A padded upper-arm tray on a therapy machine tilts about a front hinge and locks at five angles: 4°, 9°, 14°, 19° and 24° above level. This part carries it. The hinge axis is the datum. The tray's underside lies 12 mm above it, with a flat 85 mm wide between its bends. The hinge turns on two 7.9 mm sleeves, each 3.2 mm long, starting 41.4 mm from the middle plane.

A 5 mm locking pin enters from one side, level with the hinge and 97 mm behind it. M5 screws at 86 mm on both sides must limit the travel. The part dips into the housing through two slots, 4.5 mm wide, centred 43 mm from the middle. A switch at 78 mm radius, 29° below level, must be pressed at the two lowest angles only. A patient may lean with 300 N, 50 mm behind the hinge. Indoors, 800 a year.

Hinge, lock and tray can share one bent sheet. I cut it from 2 mm S355 and fold down two sides, with outer faces 88 mm apart. Each has a lug at the hinge and a sector from 78 to 104 mm radius behind. In its 4.5 mm slot a sector has 1.25 mm a side. The lugs have 0.6 mm of play on each face. Their 8.2 mm holes are drilled after bending, to be in line.

Leaning gives 300 × 50 = 15 N m, so 155 N on the pin, or about 15 MPa of bearing pressure in 2 mm steel. The five lock slots are 5.4 mm wide, with 3 mm of steel between them. They are 6.8 mm long along the radius, because the pin's distance from the hinge will vary. A curved slot, 6.5 mm wide, takes the travel screw.

The sectors end 42° below the tray's line, and their inner edge, with its 4 mm corner, at 39°. At 9° of tilt that edge still reaches 30° below level and presses the switch; at 14° it ends at 25° and lets go.

The part in CadQuery (millimetres):

```python
"""Rest frame. Carries the tray: two lugs at the hinge, two holed sectors behind it. Drawn about the hinge axis with the tray level, x to the rear."""

from math import cos, radians, sin
import cadquery as cq

FRAME_T = 2
REST_TILT = 4
REST_STEPS = (0, 5, 10, 15, 20)
REST_Z = 12
LUG_OUT = 44
LUG = (18, 7)
LUG_BORE = 8.2
SECTOR_R = (78, 104)  # inner and outer edge of the holed sectors
SECTOR_ARC = 42
GUIDE_R, INDEX_R = 86, 97
INDEX_SLOT = (6.8, 5.4)  # long along the radius, as the pin's distance from the hinge varies
GUIDE_SLOT = 6.5


def polar(radius, angle, centre=(0, 0)):
    """The point at that distance and angle from centre."""
    return (centre[0] + radius * cos(radians(angle)), centre[1] + radius * sin(radians(angle)))


def side_plane():
    """The side view, at the outside of one lug and facing the other."""
    return cq.Workplane("XZ", origin=(0, LUG_OUT, 0))


def channel(half_width, top, radius):
    """A bar along x with rounded top edges, reaching below the sectors."""
    return (
        cq.Workplane("YZ", origin=(-LUG[0] / 2, 0, 0))
        .center(0, (top - SECTOR_R[1]) / 2)
        .rect(2 * half_width, top + SECTOR_R[1])
        .extrude(SECTOR_R[1] + LUG[0] / 2)
        .edges("|X and >Z")
        .fillet(radius)
    )


sector = (
    side_plane()
    .moveTo(SECTOR_R[0], REST_Z)
    .lineTo(SECTOR_R[1], REST_Z)
    .lineTo(SECTOR_R[1], 0)
    .threePointArc(polar(SECTOR_R[1], -SECTOR_ARC / 2), polar(SECTOR_R[1], -SECTOR_ARC))
    .lineTo(*polar(SECTOR_R[0], -SECTOR_ARC))
    .threePointArc(polar(SECTOR_R[0], -SECTOR_ARC / 2), (SECTOR_R[0], 0))
    .close()
    .extrude(2 * LUG_OUT)
    .edges("|Y")
    .filter(lambda e: e.Center().z < -SECTOR_R[0] / 2)
    .fillet(4)
)
lug = (
    side_plane()
    .center(0, (REST_Z - LUG[1]) / 2)
    .rect(LUG[0], REST_Z + LUG[1])
    .extrude(2 * LUG_OUT)
    .edges("|Y and <Z")
    .fillet(LUG[1])
)
bore = side_plane().circle(LUG_BORE / 2).extrude(2 * LUG_OUT)

start, end = -REST_TILT, -REST_TILT - REST_STEPS[-1]
inner, outer = GUIDE_R - GUIDE_SLOT / 2, GUIDE_R + GUIDE_SLOT / 2
guide_slot = (
    side_plane()
    .moveTo(*polar(inner, start))
    .threePointArc(polar(GUIDE_SLOT / 2, start + 90, polar(GUIDE_R, start)), polar(outer, start))
    .threePointArc(polar(outer, (start + end) / 2), polar(outer, end))
    .threePointArc(polar(GUIDE_SLOT / 2, end - 90, polar(GUIDE_R, end)), polar(inner, end))
    .threePointArc(polar(inner, (start + end) / 2), polar(inner, start))
    .close()
    .extrude(2 * LUG_OUT)
)
index_slots = (
    side_plane()
    .polarArray(INDEX_R, -REST_TILT, -REST_STEPS[-1], len(REST_STEPS))
    .slot2D(*INDEX_SLOT)
    .extrude(2 * LUG_OUT)
)
side = sector.union(lug).cut(bore).cut(guide_slot).cut(index_slots)

top_plane = cq.Workplane("XY", origin=((SECTOR_R[1] - LUG[0] / 2) / 2, 0, REST_Z - FRAME_T))
window = top_plane.rect(SECTOR_R[0] - LUG[0], LUG_OUT).extrude(FRAME_T).edges("|Z").fillet(8)
top = (
    top_plane
    .rect(SECTOR_R[1] + LUG[0] / 2, 2 * (LUG_OUT - 4 * FRAME_T))
    .extrude(FRAME_T)
    .cut(window)
)

frame = (
    channel(LUG_OUT, REST_Z, 2.5 * FRAME_T)
    .cut(channel(LUG_OUT - FRAME_T, REST_Z - FRAME_T, 1.5 * FRAME_T))
    .intersect(side)
    .union(top)
)

result = frame
```
